Waste hoses of 6 to 8.5 mm bore must connect to a port in the flat top of a PTFE canister cap. The port is NPT 1/8, threaded 12 mm deep, with a 6 mm bore beneath. An earth post, 7.6 mm across and 29 mm tall, stands 10.6 mm from the port's axis, and other lines rise around it, so the hose should lead outward. The post screws out, and is fitted after this part. Up to 48 mm of height is free above the top face. The part is screwed in by hand and must stay aimed. It sees a 40 N pull along the hose and carries water, methanol, ethanol and acetonitrile at 5 to 40 °C through at least 2.5 mm of clear bore. Yearly need: 3,000.

The connector is a bent tube in PP, which suits these solvents and moulds cheaply. The taper thread wedges in the soft port, so it seals and holds its aim without a nut. Six ribs, 9.5 mm across, give the fingers a hold.

A 30° bend leads the hose away from the post and keeps the height to 39.5 mm. The bent end would strike the post within a turn, so the post must be out whenever the connector is screwed in or out. Two barbs cover the range: the 7.3 mm crest stretches a 6 mm hose by 22%, the 9.4 mm crest an 8.5 mm hose by 11%. Sharp back edges resist the pull; their grip needs a test. The pull bends the 8.2 mm pipe to about 8 MPa at its foot, against a yield near 30.

The mould splits in the plane of the bend. A single core that followed the bend and its straight ends could not be drawn, so two straight tapered bores meet at the knee. The narrower one starts at 3.55 mm and is still 3.0 mm there.

The model, in build123d:

```python
"""Hose connector."""

from math import cos, radians, sin, tan
from build123d import *

NPT_MOUTH = 10.24
NPT_TAPER = 1 / 16
NPT_D = NPT_MOUTH - 4 * NPT_TAPER  # port and stub are cut to that taper, but drawn straight at its size 4 down
DRAFT = 1
BORE_DRAFT = 0.6
STUB_L = 8
STUB_EDGE = 0.8
STUB_D = NPT_D + 0.08  # drawn with part of its wedge of 0.2
RIM_D, RIM_T, RIM_EDGE = 11, 0.9, 0.4
PIPE_D = 8.2
GRIP_COUNT, GRIP_D, GRIP_H, GRIP_W, GRIP_FLANK, GRIP_EDGE = 6, 9.5, 11.4, 1.3, 45, 0.3
BEND_Z = 12.5
BEND_R = 16
BEND_ANGLE = 30
BARBS = [(PIPE_D, 3), (9.4, 3), (6.6, 9.6), (6.4, 13.6), (7.3, 13.6), (5.2, 18.7), (5, 20.5)]  # diameter, distance from the bend
INLET_D, OUTLET_D = 3.55, 5.2
KNEE_Z = BEND_Z + BEND_R * tan(radians(BEND_ANGLE / 2))
SPOUT = Plane((BEND_R * (1 - cos(radians(BEND_ANGLE))), 0, BEND_Z + BEND_R * sin(radians(BEND_ANGLE))),
              x_dir=(cos(radians(BEND_ANGLE)), 0, -sin(radians(BEND_ANGLE))),
              z_dir=(sin(radians(BEND_ANGLE)), 0, cos(radians(BEND_ANGLE))))
TIP = SPOUT.offset(BARBS[-1][1])


def lean(height, angle=DRAFT):
    return height * tan(radians(angle))


def corners(sketch, *points):
    return [sketch.vertices().sort_by_distance((*p, 0))[0] for p in points]


def make_hose_bores():
    """The two straight bores that meet at the knee: from the thread, and from the tip."""
    with BuildPart() as lower:
        with BuildSketch(Plane.XY.offset(-STUB_L)):
            Circle(OUTLET_D / 2)
        extrude(amount=STUB_L + KNEE_Z, taper=BORE_DRAFT)
    with BuildPart() as upper:
        with BuildSketch(TIP):
            Circle(INLET_D / 2)
        extrude(amount=-(BARBS[-1][1] + KNEE_Z - BEND_Z + 1.5), taper=BORE_DRAFT)
        split(bisect_by=Plane.XY.offset(KNEE_Z))
    return lower.part, upper.part


stub = STUB_D / 2
with BuildPart() as connector:
    # Stub, NPT 1/8, with its rim
    with BuildSketch(Plane.XZ) as section:
        Polygon((0, -STUB_L), (stub - STUB_EDGE, -STUB_L), (stub, STUB_EDGE - STUB_L), (stub, 0), (RIM_D / 2, 0),
                (RIM_D / 2, RIM_T), (PIPE_D / 2, RIM_T), (PIPE_D / 2, BEND_Z), (0, BEND_Z), align=None)
        fillet(corners(section, (RIM_D / 2, RIM_T)), RIM_EDGE)
    revolve(axis=Axis.Z)
    # Bend
    with BuildSketch(Plane.XY.offset(BEND_Z)):
        Circle(PIPE_D / 2)
    revolve(axis=Axis((BEND_R, 0, BEND_Z), (0, 1, 0)), revolution_arc=BEND_ANGLE)
    # Barbs for hose of 6 to 8.5 bore
    with BuildSketch(Plane(SPOUT.origin, SPOUT.x_dir, (0, -1, 0))):
        Polygon((0, 0), (PIPE_D / 2, 0), *[(d / 2, s) for d, s in BARBS], (0, BARBS[-1][1]), align=None)
    revolve(axis=Axis(SPOUT.origin, SPOUT.z_dir))
    # Grip ribs
    root = PIPE_D / 2 - 0.5
    spread = GRIP_W / 2 + lean(GRIP_D / 2 - root, GRIP_FLANK)
    with BuildSketch(Plane.XY.offset(RIM_T)):
        with PolarLocations(0, GRIP_COUNT):
            Polygon((root, -spread), (GRIP_D / 2, -GRIP_W / 2), (GRIP_D / 2, GRIP_W / 2), (root, spread), align=None)
    extrude(amount=GRIP_H - RIM_T)
    crests = connector.edges().filter_by(GeomType.LINE).filter_by_position(Axis.Z, GRIP_H - 0.01, GRIP_H + 0.01)
    chamfer(crests.filter_by(lambda e: abs(e.length - GRIP_W) < 0.01), GRIP_EDGE)
    add(make_hose_bores(), mode=Mode.SUBTRACT)

result = connector.part
```
